- One of four diagonal braces under a folding armchair's seat; 20,000 a year.
- Datum: the foot pivot. "Along" runs up the brace, "across" toward its upper edge.
- All pivots are 6 mm rivets: foot (0, 0), crossing with its twin (297, −7.5), link (470, −2.5).
- A seat rail with a flat 30 mm face is welded square across the top, at 554 along, centred −7.5 across.
- The foot turns in a leg whose web is 8.7 mm outboard of the pivot. The brace goes from 43° to about 82° to the floor, measured against the leg.
- In the leg, the foot has 12.4 mm of room from front to back.
- Worst load: 400 N up at the foot, 222 mm sideways from the crossing.
- Outdoor use; the chair has to be light.

The leg leaves 12.4 mm for the foot, so the section is 12 mm thick and gets its strength from a 30 mm width. It is a hollow 6061-T6 extrusion with 1.8 mm wide walls. The narrow edges are 3.3 mm thick beside a shallow flute, which puts metal where bending is highest. The modulus is about 980 mm³, so 400 N × 222 mm gives 91 MPa at the crossing, against 240 at yield.

The foot decides the rest. The pivot lies only 7.5 mm from the upper edge, because a central one would push that edge 15 mm out, through the web, when the brace stands up. A square corner would still reach 11 mm from the pivot; rounding it to R8 brings that to 8.0 mm, inside the 8.7.

The bar is sawn to 562 mm and drilled 6.3 mm, which leaves about 0.16 mm of play after powder coating.

CAD program (CadQuery, mm):

```python
"""Bar. The origin is the crossing pivot, in the middle of the thickness; x runs up the brace, y toward its upper edge.

The brief's datum, the foot pivot, lies here at (-297, 7.5).
"""

import math

import cadquery as cq

BAR_W, BAR_T, BAR_R = 30, 12, 1.5
SKIN = 1.8  # wall of the wide faces, and under the flutes
FLUTE_W, FLUTE_D = 5, 1.5
BAR_L = 562
FOOT_PIN, LINK_PIN = (-297, 7.5), (173, 5)
FOOT_R = 8  # lets the bar turn in the leg's channel
PIVOT_HOLE = 6.3
BAR_FOOT = FOOT_PIN[0] - FOOT_R
CORE_W, CORE_T = BAR_W - 2 * (SKIN + FLUTE_D), BAR_T - 2 * SKIN


def bar_section(plane, length):
    """The hollow extrusion, with a flute in each narrow face."""
    outer = cq.Workplane(plane).rect(BAR_W, BAR_T).extrude(length).edges("|X").fillet(BAR_R)
    flutes = (
        cq.Workplane(plane)
        .rarray(BAR_W, 1, 2, 1)
        .rect(2 * FLUTE_D, FLUTE_W)
        .extrude(length)
        .edges("|X")
        .fillet(1)
    )
    core = cq.Workplane(plane).rect(CORE_W, CORE_T).extrude(length).edges("|X").fillet(1)
    return (
        outer.cut(flutes)
        .edges("|X")
        .filter(lambda e: abs(e.Center().y) > BAR_W / 2 - 0.1 and abs(e.Center().z) < FLUTE_W / 2 + 0.1)
        .fillet(0.4)
        .cut(core)
    )


bar = bar_section(cq.Plane.named("YZ", origin=(BAR_FOOT, 0, 0)), BAR_L)

# the rounded foot
foot_x, foot_y = BAR_FOOT + FOOT_R, BAR_W / 2 - FOOT_R
foot_mid = FOOT_R * math.sqrt(0.5)
foot = (
    cq.Workplane("XY")
    .moveTo(BAR_FOOT, foot_y)
    .lineTo(BAR_FOOT, BAR_W / 2)
    .lineTo(foot_x, BAR_W / 2)
    .threePointArc((foot_x - foot_mid, foot_y + foot_mid), (BAR_FOOT, foot_y))
    .close()
    .extrude(BAR_T, both=True)
)

pivots = (
    cq.Workplane("XY")
    .pushPoints([FOOT_PIN, (0, 0), LINK_PIN])
    .circle(PIVOT_HOLE / 2)
    .extrude(BAR_T, both=True)
)

result = bar.cut(foot).cut(pivots)
```
